Carrying handles and customers' equipment are screwed to the outside of a boat's deck, which is a 2.5 mm ASA shell. Design the threaded anchor behind it.

1. The shell has a 9 mm hole at each place. The anchor goes in from inside before the boat is closed, and can't be reached later.
2. M6 stainless screws enter from outside, and reach up to 12.4 mm past the shell's outer face.
3. No water may get in, with or without the screw.
4. One handle, on two screws, may lift the whole 29 kg. With a factor of 2 for jerks, that is 285 N per screw, outward.
5. It must hold against 4 N m of tightening torque.
6. Depth free behind the shell: 25 mm.
7. Ten per boat, 2,000 a year.

Since the screw pulls outward, a flange inside the shell bears on it, and the glue needn't carry the load. The flange is 34 across. Around the 9 mm hole that leaves 844 mm², so 285 N presses on the ASA with 0.34 MPa.

The glue seals, and stops the nut from turning. At 4 N m its shear is about 0.4 MPa over the flange.

A pilot, 8.8 in diameter and 2.5 high, fills the shell's hole. It centres the nut and keeps adhesive out of the thread. The thread runs 14 deep from the pilot's top, enough for the longest screw. The drill stops at 16, and 2.5 mm of metal closes the end, so the thread can't leak into the boat.

At 2,000 a year it is turned from 6061 bar in two chuckings, tapped and anodised. It reaches 16 mm behind the shell.

The model, in FreeCAD:

```python
"""Blind nut M6."""

import FreeCAD as App
import Part
from FreeCAD import Vector

UP = Vector(0, 0, 1)
PITCH = {2.5: 0.45, 3: 0.5, 4: 0.7, 5: 0.8, 6: 1}
WALL = 2.5
BLIND_NUT = {4: (18, 2, 9, 12), 5: (26, 2, 10, 13), 6: (34, 3, 13, 16)}  # flange's diameter and thickness, boss's diameter, length behind the shell
BLIND_HOLE = {4: (10.5, 12), 5: (11.5, 13), 6: (14, 16)}  # depth of thread and of drill
PILOT_D = {4: 6.8, 5: 7.8, 6: 8.8}


def meridian(*corners):
    """The half section (r, z) of a round piece, ready to revolve about Z."""
    points = [Vector(r, 0, z) for r, z in corners]
    return Part.Face(Part.makePolygon(points + points[:1]))


def pilot(d):
    """The half section of a pilot that stands on z = 0, from its root to the axis."""
    r = PILOT_D[d] / 2
    return [(r, 0), (r, WALL - 0.4), (r - 0.4, WALL), (0, WALL)]


d = 6

(flange_d, flange_t, boss_d, length), (thread, drilled) = BLIND_NUT[d], BLIND_HOLE[d]
nut = meridian((0, -length), (boss_d / 2 - 0.5, -length), (boss_d / 2, 0.5 - length), (boss_d / 2, -flange_t), (flange_d / 2, -flange_t), (flange_d / 2, 0), *pilot(d)).revolve(Vector(0, 0, 0), UP, 360)
nut = nut.cut(Part.makeCylinder(d / 2, thread, Vector(0, 0, WALL - thread)))
nut = nut.cut(Part.makeCylinder((d - PITCH[d]) / 2, drilled, Vector(0, 0, WALL - drilled)))

result = nut.removeSplitter()
Part.show(result)
```
